- Task: join a helicopter's tail boom to the steel plate at the back of its frame, so that the boom can be taken off.
- Datum: the plate's rear face, on the boom's axis.
- Plate: six M8 threads on a 120 mm circle.
- Boom: aluminium tube, 100 mm outside, honed to 96.8 mm inside for its first 132 mm. It starts 10 mm behind the datum. Six holes for M6 screws lie 47 mm from its end, midway between the plate's threads as seen along the axis.
- A drive coupling 52 mm across turns at 2,400 rpm inside.
- A body former with a 144 mm hole surrounds the joint.
- Load: 443 N sideways from the tail rotor, 2,628 mm behind the datum.
- Rain and vibration. 12 a year.

The tail's push makes 443 × 2.63 = 1,164 N m at the plate. A plug inside the boom takes that over a long seat and leaves the outside smooth.

The spigot is 96.7 mm across, 0.1 mm under the honed bore, and 130 mm long. Its bore is 80 mm, which leaves 14 mm round the coupling. The 8.35 mm wall gives the M6 screws enough thread, and sees only 28 MPa in bending beside their holes.

The flange is 140 mm across, inside the former's 144 mm hole, and 10 mm thick. Its six M8 screws see at most 4 × 1,164 / (6 × 0.12) = 6.5 kN, well under their preload. The radial threads stand midway between them.

It is turned from thick 6061 tube in one piece, so no weld softens the root. Both rings of holes are drilled in a jig, and the part is anodised.

CAD program (CadQuery, mm):

```python
"""Boom socket. z runs aft on the boom's axis from the boom's front end; the plate's rear face is at z = -10."""

import cadquery as cq

ROOT_PCD = 120
BOOM_SCREW = 47
BOOM_SEAT = 96.8
ROOT_SPIGOT = 130
EDGE = 0.5

# Plate and spigot, bored through; square edges that stand out get a lead-in.
socket = (
    cq.Workplane("XY", origin=(0, 0, -10))
    .circle(140 / 2)
    .extrude(10)
    .edges("%CIRCLE")
    .chamfer(EDGE)
    .faces(">Z")
    .workplane()
    .circle((BOOM_SEAT - 0.1) / 2)
    .extrude(ROOT_SPIGOT)
    .faces(">Z")
    .workplane()
    .hole(80)
)
socket = socket.faces(">Z").edges("%CIRCLE").chamfer(EDGE)
socket = socket.faces("<Z").edges(cq.selectors.RadiusNthSelector(0)).chamfer(EDGE)

# Bolt holes through the plate
bolts = cq.Workplane("XY").polarArray(ROOT_PCD / 2, 0, 360, 6).circle(9 / 2).extrude(-10)
socket = socket.cut(bolts)

# Boom screws: each drill crosses both walls of the spigot
screw = cq.Workplane("YZ", origin=(0, 0, BOOM_SCREW)).circle(6 / 2).extrude(BOOM_SEAT / 2 + 3, both=True)
for angle in (30, 90, 150):
    socket = socket.cut(screw.rotate((0, 0, 0), (0, 0, 1), angle))

result = socket
```
